A controller tray has a notch in each of its two side walls, and four leads leave through each. The two sides are mirror images and take the same seal. The tray is then filled with liquid resin, which must not run out while it sets. Later the whole sits in sea water at up to 0.4 MPa, with the resin behind the seal.

Datum: the leads' common line, midway between the outer two. The wall is 4 mm thick. The notch's floor lies 3.3 mm below the line and is 25.6 mm wide with 3 mm corners; its sides flare by 4°. It is open at the top, where the wall ends 5.05 mm above the line and a flat gasket is pressed on. A groove 1.5 mm wide and 1.2 mm deep runs round the notch in the middle of the wall.

The leads stand 6.5 mm apart: one of 2.0 mm at an end, then three of 2.2 mm. They can be threaded before their ends are fitted. 60,000 pieces a year.

Soft silicone is squeezed on every face that could leak. The block is 4 mm thick, as the wall is, and 0.5 mm larger than the notch at floor and sides. It also stands 0.5 mm above the wall, so the gasket presses it down and closes the corner where wall, seal and gasket meet.

A tongue 1.9 mm thick runs in the 1.5 mm groove, squeezed by 21%. It also keeps the block from being pushed through the wall.

Because the leads can be threaded first, the holes need no slit, which would be a leak path. They are 1.6 and 1.8 mm, about a fifth under the leads. The seal has to be pressed in, as its tongue is tight in the groove from the start. The 4° flare keeps the block's sides free at first; they touch some 6 mm above the seat and tighten steadily from there. It is pressed in a simple mould that parts at one face of the tongue.

The part in FreeCAD (millimetres):

```python
"""Cable seal. Closes the notch, and holds the resin in while it sets. The leads' bare ends are drawn through its holes before they are soldered, or pushed into their plug.

The origin is the midpoint of the leads' line, in the middle of the wall's thickness; x runs along the row of leads, y up and z through the wall.
The constants are places in the whole product, where y runs along the row and z up."""

import math
import FreeCAD as App
import Part
from FreeCAD import Vector

BAY_WALL = 2
BAY_TOP = 119
TRAY_Z = (BAY_TOP + BAY_WALL + 0.2, 134.8)
TRAY_WALL = 4
GASKET_SQUEEZED = 1.55
PHASE_Y = (78, 84.5, 91)
HALL_LEAD_Y = 71.5
PORT_HALF, PORT_Y, PORT_Z, PORT_FLOOR = 12.8, (HALL_LEAD_Y + PHASE_Y[2]) / 2, 128.2, 124.9  # a notch in each wall, open to the top
PORT_GROOVE = 1.2
PORT_SQUEEZE = 0.5
PORT_LEAN = math.tan(math.radians(4))
TONGUE_FREE, LEAD_GRIP = 1.9, 0.8  # the groove squeezes the seal's tongue by 21%, and its holes are so much of their leads
PHASE_WIRE, HALL_WIRE = 2.2, 2  # 16 AWG and three thin cores; in polyurethane, to which the resin bonds


def prism(corners, thickness):
    """A prism over corners of x, y and radius, with z = 0 in the middle of its thickness."""
    points = [Vector(x, y, -thickness / 2) for x, y, r in corners]
    solid = Part.Face(Part.makePolygon(points + points[:1])).extrude(Vector(0, 0, thickness))
    for x, y, r in corners:
        if r:
            middle = Vector(x, y, 0)
            solid = solid.makeFillet(r, [e for e in solid.Edges if e.CenterOfMass.distanceToPoint(middle) < 1e-4])
    return solid


def port_outline(y, z, grow, top):
    """A notch for the leads about y and z, which widens toward its top."""
    half, floor = PORT_HALF + grow, z + PORT_FLOOR - PORT_Z - grow
    flare = PORT_LEAN * (top - floor)
    return [(y - half, floor, 3 + grow), (y + half, floor, 3 + grow), (y + half + flare, top, 0), (y - half - flare, top, 0)]


top = TRAY_Z[1] - GASKET_SQUEEZED + PORT_SQUEEZE - PORT_Z
seal = prism(port_outline(0, 0, PORT_SQUEEZE, top), TRAY_WALL)
tongue = prism(port_outline(0, 0, PORT_GROOVE, top), TONGUE_FREE)
seal = seal.fuse(tongue).removeSplitter()
for y, d in ((HALL_LEAD_Y, HALL_WIRE), *((y, PHASE_WIRE) for y in PHASE_Y)):
    hole = Part.makeCylinder(round(LEAD_GRIP * d, 1) / 2, TRAY_WALL + 2, Vector(y - PORT_Y, 0, -TRAY_WALL / 2 - 1))
    seal = seal.cut(hole)

result = seal
Part.show(result)
```
